Across the front of a buffet, above the drawers, runs a visible rail that supports the front edge of the top. Measure from its middle, at the underside of the top, with depth taken from the rail's front face.

- Side posts: front ends 22 mm back, 25 mm thick, outer faces 610 mm each side. Each has an 8 mm hole, 22 mm deep, in the middle of its thickness and 23.5 mm down.
- Centre divider: upper end 47 mm down, with two 8 mm holes 22 mm deep, 9 mm each side and 11 mm back.
- Drawer fronts: upper edges 51 mm down.
- The top is glued along the whole upper edge.
- Load: 200 N at mid-length, with sag under 0.5% of the 1,170 mm between the posts.
- Make 400 a year.

The rail has to look good and stay stiff over 1,170 mm. Solid cherry with its grain along the length gives both, and glues well to the top.

The section is 22 × 47 mm, on edge. With cherry at 10 GPa and no help from the top or divider, 200 N sags it 200 × 1,170³ / (48 × 10,000 × 190,300) = 3.5 mm, or 0.3%. Laid flat, the same section would be more than four times as flexible.

It runs the full 1,220 mm across the front of the posts and hides their ends. One dowel joins it to each post and two join it to the divider. These holes are 15 mm deep, for the 14 mm that a 35 mm dowel leaves on this side. The lower front edge is rounded by 1.5 mm. The upper one stays square, to close tightly under the top.

The model, in FreeCAD:

```python
"""Frieze. z runs up from its lower edge, 47 mm below the underside of the top; y runs back from its front face."""

import FreeCAD as App
import Part
from FreeCAD import Vector

WIDTH = 1220
FRIEZE_Z = 808
TOP_Z = 855
BOARD = 22  # floors, top, rails and what stands between the doors
SIDE_T = 25
ARRIS = 1.5
HALF = WIDTH / 2
SIDES = (-1, 1)
DOWEL_D = 8
DOWEL_IN = 14
FACE_HOLE = DOWEL_IN + 1
MULLION_DOWELS = (-9, 9)

h = TOP_Z - FRIEZE_Z

rail = Part.makeBox(WIDTH, BOARD, h, Vector(-HALF, 0, 0))
front_lower = [
    e for e in rail.Edges
    if all(abs(v.Y) < 1e-6 and abs(v.Z) < 1e-6 for v in e.Vertexes)
]
rail = rail.makeFillet(ARRIS, front_lower)

holes = [
    Part.makeCylinder(DOWEL_D / 2, FACE_HOLE, Vector(x, BOARD / 2, 0), Vector(0, 0, 1))
    for x in MULLION_DOWELS
]
holes += [
    Part.makeCylinder(
        DOWEL_D / 2, FACE_HOLE, Vector(s * (HALF - SIDE_T / 2), BOARD, h / 2), Vector(0, -1, 0)
    )
    for s in SIDES
]
rail = rail.cut(holes)

result = rail
Part.show(result)
```
